In a robot's electronics bay, four posts each clamp a circuit board down and hold up a sheet cover; the yearly need is 400. From the board's upper face as datum, an M5 stud rises 11.2 mm through a 5.3 mm hole. The cover's underside lies 94.58 mm up, and its M3 countersunk screw reaches 7.3 mm below that. The post must be fitted and tightened from above, with little room around it on the board. The load is the cover's weight and shaking on rough ground, in damp air.

The job is a long nut with a thread at each end. Hexagon bar of aluminium 6061, 8 mm across flats, gives spanner faces along the whole length without milling, so each post is only sawn, faced, chamfered, drilled and tapped.

Its length is 94.58 mm, the distance from board to cover. The lower M5 thread is 14 mm deep, so the 11.2 mm stud can't bottom before the board is clamped. The upper M3 thread is 10 mm deep for a screw that enters 7.3 mm. Both are drilled 3 to 4 mm deeper for the tap. The end faces are turned to 7.6 mm diameter: that leaves a ring 1.15 mm wide around the board's hole, and no hexagon corners to scrape the board as the post turns.

The model, in build123d:

```python
"""Cover post. Screws onto a floor stud, where it clamps board and heat sink, and carries the cover."""

from build123d import *

PLATE_T = 4.76
PAN_T = PLATE_T
PAN_UNDERSIDE = 118
FLOOR = PAN_UNDERSIDE + PAN_T
SHEET_T = 2.66
COVER_Z = 249
POST_FLATS, POST_FACE_D = 8, 7.6
POST_M5, POST_M3 = (14, 18), (10, 13)  # depths of thread and of drill
BOARD_T = 2
SINK_H = 24
BOARD_GAP = 3
BOARD_Z = FLOOR + SINK_H + BOARD_GAP
BOARD_TOP = BOARD_Z + BOARD_T
POST_L = COVER_Z - SHEET_T - BOARD_TOP


def half_section(*points):
    """A face through (radius, z) points, to be revolved about z."""
    with BuildSketch(Plane.XZ) as section:
        with BuildLine():
            Polyline(*points, close=True)
        make_face()
    return section.sketch


r = POST_FACE_D / 2
with BuildPart() as post:
    with BuildSketch():
        RegularPolygon(POST_FLATS / 2, 6, major_radius=False)
    extrude(amount=POST_L)
    revolve(half_section((0, 0), (r, 0), (r + 2, 2), (r + 2, POST_L - 2), (r, POST_L), (0, POST_L)), Axis.Z, mode=Mode.INTERSECT)
    for end, (depth, drilled), d, core in ((Rot(X=180), POST_M5, 5, 4.2), (Pos(Z=POST_L), POST_M3, 3, 2.5)):
        with Locations(end):
            Hole(d / 2, depth)
            Hole(core / 2, drilled)

result = post.part
```
